A small pipe crawler has a dry hull that opens at the top. This part closes it and carries the lifting eye. Positions are from the middle of the crawler's front edge, x across and y back.

- Hull with its side sheets and end plates: 72 x 355 mm. Its mouth is 52 mm wide, from y 14 to 344. A 1.5 mm O-ring lies in a groove round the mouth.
- M3 threads in the rim: x ±31.5 at y 45, 113, 181, 249 and 317. Two more at x ±25, y 199, outside the seal, also hold a cover above. The mouth's edge curves in round each of these two at a radius of 6.5 mm, and the groove follows it.
- Lifting eye: two M5 legs at x 0, y 191 and 207. Under each comes a bonded seal, 5.7 bore, 9 outside, 1 thick, and a closed nut.
- Lifting pull 200 N; water to 5 m, sewage.
- 20 a year.

The groove is in the hull, so this can be a flat plate: 3 mm 6061-T6, laser-cut to 72 x 355 mm. Five metres of water press on it with 0.05 MPa. Across the 52 mm mouth that gives at most 0.75 × 0.05 × (52/3)² = 11 MPa.

The lift decides more. The screws at x ±25 stand right beside the eye, so 200 N bends a 50 mm span with 2,500 N mm. I count a strip 32 mm wide, less both seal seats, which leaves 13.8 mm. That sees about 121 MPa, under half the yield.

The screw holes are 3.4 mm and stay as cut. The eye's holes are drilled to 5.3 mm, because a seal bears round them. A spot face underneath, 9.1 mm across and 0.5 deep, holds each seal within 0.05 mm of centre. The seal's bore is only 0.2 mm outside the hole's edge, so it can't be left to find its own place.

CAD program (build123d, mm):

```python
"""Lid."""

from build123d import *

LENGTH, WIDTH = 355, 72  # over plates and cladding
PLATE_T = 3
SCREW_X = 31.5
LID_SCREW_Y, LID_SCREW_PITCH, LID_SCREW_ROWS = 45, 68, 5
CLEAR = {3: 3.4, 4: 4.3, 5: 5.5, 6: 6.4, 8: 8.5}  # clearance holes
COVER_SCREW_X = 25
EYE_Y = 199
EYE_SPAN = 16
EYE_HOLE, EYE_SINK_D, EYE_SINK = 5.3, 9.1, 0.5  # under the lid, a spot face centres each leg's bonded seal on its drilled hole
FLIP = Rot(180, 0, 0)
LID_SCREWS = [(s * SCREW_X, LID_SCREW_Y + k * LID_SCREW_PITCH) for s in (1, -1) for k in range(LID_SCREW_ROWS)]
COVER_SCREWS = [(s * COVER_SCREW_X, EYE_Y) for s in (1, -1)]
EYE_LEGS = [(0, EYE_Y + s * EYE_SPAN / 2) for s in (-1, 1)]


def on_face(face, spots, z=0):
    return [face * Pos(*spot, z) for spot in spots]


def flat_plate(width, low, high, thickness, holes, corner=0.5):
    """A rectangle from y = low to high, with round holes given as (diameter, places)."""
    with BuildPart() as plate:
        with BuildSketch():
            with Locations((0, (low + high) / 2)):
                RectangleRounded(width, high - low, corner)
            for diameter, places in holes:
                with Locations(*places):
                    Circle(diameter / 2, mode=Mode.SUBTRACT)
        extrude(amount=thickness)
    return plate.part


with BuildPart() as lid:
    add(flat_plate(WIDTH, 0, LENGTH, PLATE_T, [(CLEAR[3], LID_SCREWS + COVER_SCREWS)], 1))
    with Locations(*[place * FLIP for place in on_face(Location(), EYE_LEGS)]):
        CounterBoreHole(EYE_HOLE / 2, EYE_SINK_D / 2, EYE_SINK)

result = lid.part
```
